Three 1 mm phase pins lead a servo motor's current, at up to 75 V, through an earthed aluminium wall, and each needs a part that insulates it there and holds it straight for a blind-mating socket. Taking the ledge in the wall's hole as datum, the hole is 3 mm across for 2.3 mm below it and 4 mm above it, a circuit board lies 6.9 mm above, and the socket's funnel, which gathers a pin from 0.85 mm off, opens at 11.5 mm. The part goes in from above over a pin, chamfered 0.2 mm at its tip, that may stand 0.3 mm off centre, and must stay put when the socket is pushed on; 36,000 a year.

The guide must find the pin, then hold it. Its bore starts at 1.4 mm, which with the pin's chamfered tip gathers one 0.4 mm off. It narrows to a land 1.1 mm wide and 2 mm long, where the pin has 0.05 mm a side. The land lies at the very top, 0.3 mm under the board and so as near the socket as it can be.

PA6-GF30 insulates and stays stiff in so slender a part. A 3.05 mm shank presses into the 3 mm hole, with a short lead-in, and a 3.8 mm shoulder stops on the ledge, so the guide can't be pushed further in. The body tapers to 3.2 mm at the top.

The mould parts at the shoulder, and a single core pin forms cone and land, so the two are in line.

CAD program (CadQuery, mm):

```python
"""Pin guide. Its shoulder lies on z = 0. The cone gathers the pin, and the land holds it just under the control board."""

import cadquery as cq

TAB_TOP = 14.4  # the circuit board's underside; this, GUIDE_SEAT, GUIDE_TOP and WINDING_DEPTH count from a face 7.5 below the ledge
GUIDE_HOLE_D = 3
GUIDE_GRIP = 0.05
GUIDE_D = 3.8
GUIDE_SEAT = 7.5
GUIDE_BORE, GUIDE_MOUTH, GUIDE_LAND, GUIDE_TOP = 1.1, 1.4, 2, TAB_TOP - 0.3
WINDING_DEPTH = 5.2


def revolved(profile):
    """A ring through points (radius, z)."""
    return cq.Workplane("XZ").polyline(profile).close().revolve(360, (0, 0), (0, 1))


shank, r, bore = (GUIDE_HOLE_D + GUIDE_GRIP) / 2, GUIDE_D / 2, GUIDE_BORE / 2
foot, top = WINDING_DEPTH - GUIDE_SEAT, GUIDE_TOP - GUIDE_SEAT

result = revolved([(GUIDE_MOUTH / 2, foot), (shank - 0.1, foot), (shank, foot + 0.4), (shank, 0), (r, 0), (r - 0.3, top), (bore, top), (bore, top - GUIDE_LAND)])
```
